- One of two parallel members, 100 mm apart, that run the length of a field robot's welded frame, 170 mm above the ground.
- Datum: middle of the length, on the member's axis.
- Passes through 20.4 mm square windows in four 5 mm plates, at 393 to 398 and 502 to 507 mm each way.
- Carries 20 mm square uprights, centred at 408 and 492 mm each way.
- Takes a 10 mm round threaded boss, lying crosswise, at 72 mm each way.
- Each end is closed by a plate leaning 28° outward at the top, which crosses the axis at 764 mm. The plate is 6 mm thick and carries the lip of a 3.3 mm plastic hood, whose profile sets that lean and place.
- Worst load: 1,000 N downward, 38 mm beyond the outermost plate, from a trailer strap.
- All joints are welded. Wet soil and vineyard sprays.
- 20 a year.

The windows and uprights call for a 20 mm square section, and the strap settles its wall. A 20 x 2 mm tube has a section modulus of about 725 mm³, so 1,000 N at 38 mm gives 52 MPa, about a quarter of what 304 stainless yields at. Stainless needs no paint inside, where none would reach.

The tube is sawn to 1,528 mm on its axis. Both ends are mitred at 28°, longer at the top, so that the leaning end plates sit flat for welding.

Two 10.1 mm holes run right through at 72 mm each side of the middle. A boss welded into both walls takes the screw's clamping force, which would otherwise crush the tube.

With its ends welded shut the tube would trap hot gas. A 3 mm hole in the underside, at mid-length, vents it during welding and drains it afterwards.

The model, in CadQuery:

```python
"""Lower rail."""

from math import cos, radians, sin, tan
import cadquery as cq

TUBE, TUBE_WALL, TUBE_R = 20, 2, 3
LOWER_Z = 170
LUG_T = 6
VENT_D, BOSS_D = 3, 10
HOOD_X, HOOD_Z, HOOD_FLAT, HOOD_LIP, HOOD_T = 194, 706, 176, 30, 3.3  # the wall is what forming leaves of a 5 sheet
HOOD_ARCS = [(400, 70), (800, 15), (110, 33)]  # radius, degrees
RAIL_X = 72


def nose_back():
    """X and Z of the lug's back face, behind the middle of the front hood's lip."""
    x, z, slope = HOOD_X + HOOD_FLAT, HOOD_Z, 0
    for radius, angle in HOOD_ARCS:
        turn = radians(angle)
        x += radius * (sin(slope + turn) - sin(slope))
        z += radius * (cos(slope + turn) - cos(slope))
        slope += turn
    run, depth = HOOD_LIP / 2, HOOD_T + LUG_T
    return x + run * cos(slope) - depth * sin(slope), z - run * sin(slope) - depth * cos(slope)


NOSE_SLOPE = sum(a for _, a in HOOD_ARCS) - 90
NOSE_BACK_X, NOSE_BACK_Z = nose_back()
LOWER_HALF = NOSE_BACK_X + (LOWER_Z - NOSE_BACK_Z) * tan(radians(NOSE_SLOPE))


def rounded_bar(size, radius, half_length):
    return cq.Workplane("YZ").rect(size, size).extrude(half_length, both=True).edges("|X").fillet(radius)


half = LOWER_HALF
mitre = NOSE_SLOPE

tube = rounded_bar(TUBE, TUBE_R, half + TUBE).cut(
    rounded_bar(TUBE - 2 * TUBE_WALL, TUBE_R - TUBE_WALL, half + TUBE)
)

# side view with mitred ends, longer along the top
lean = TUBE * tan(radians(mitre))
side = (
    cq.Workplane("XZ")
    .polyline([
        (-half + lean, -TUBE),
        (half - lean, -TUBE),
        (half + lean, TUBE),
        (-half - lean, TUBE),
    ])
    .close()
    .extrude(TUBE, both=True)
)

bosses = (
    cq.Workplane("XZ")
    .pushPoints([(-RAIL_X, 0), (RAIL_X, 0)])
    .circle((BOSS_D + 0.1) / 2)
    .extrude(TUBE, both=True)
)
vent = cq.Workplane("XY", origin=(0, 0, -TUBE / 2)).circle(VENT_D / 2).extrude(TUBE_WALL)  # weld vent and drain

result = tube.intersect(side).cut(bosses).cut(vent)
```
